Eight of these join the sheet-steel shell of a 49 kg robot to its base plate, so the yearly need is 8,000. Each sits where the plate's top face meets the inner face of an upright side panel 1.5 mm thick; an M5 screw comes up through the 5 mm plate, 13.5 mm from the panel, and must find a thread that nobody can reach with a spanner. People lift the robot by its shell, and if only half of the brackets share the load each one is pulled up with 120 N. At the front pair the panel's flat ends 15 mm beyond the screw, and the finished shell is powder coated.

An angle does the job, with its foot on the plate and a 30 mm leg spot welded to the panel. A self-clinching M5 nut, pressed into a 6.4 mm hole in the foot, gives the screw its captive thread.

Lifting pulls along the middle of the panel, 14.25 mm from the screw. The tightened nut, 8.7 mm across, holds the foot down to 4.35 mm from the screw, so the foot bends over the other 9.9 mm. The foot is 22 mm wide, or 15.6 mm beside the nut's hole, and 2 mm thick, so that is at most 120 × 9.9 / (15.6 × 2² / 6) = 114 MPa, below the 140 MPa or so at which DC01 can start to yield. In 1.5 mm sheet it would be 203 MPa. Under a loose screw the lever can grow to the full 14.25 mm and the stress to 164 MPa, so the screws must be tight before anyone lifts the robot.

The width reaches 11 mm to each side of the screw, so the front brackets stay on the panel's flat. The blank is laser-cut, bent once and tumbled, and the bracket is coated together with the welded shell.

CAD program (OpenSCAD, mm):

```openscad
// Shell bracket.

$fn = 96;

eps = 0.01;

SKIN = 1.5;
SHEET = 2;
CLINCH = 6.4;  // self-clinching nut: shank
WIDTH = 360;
SIDE = WIDTH / 2;
INSIDE = SIDE - SKIN;
SHELL_SCREW_X = 165;

x = INSIDE - SHELL_SCREW_X;
depth = 22;
height = 30;
back = -11;

// Points on an arc about c, from angle a to angle b.
function arc(c, r, a, b, steps = $fn / 4) =
    [for (i = [0:steps]) let (w = a + (b - a) * i / steps) c + r * [cos(w), sin(w)]];

// The section of an angle t thick, with its outer corner at [x, 0]; inside radius t.
module bent(t) {
    centre = [x - 2 * t, 2 * t];
    polygon(concat(
        [[back, 0]],
        arc(centre, 2 * t, -90, 0),
        [[x, height], [x - t, height]],
        arc(centre, t, 0, -90),
        [[back, t]]
    ));
}

difference() {
    rotate([90, 0, 0])
        linear_extrude(depth, center = true)
            bent(SHEET);
    translate([0, 0, -eps])
        cylinder(d = CLINCH, h = SHEET + 2 * eps);
}
```
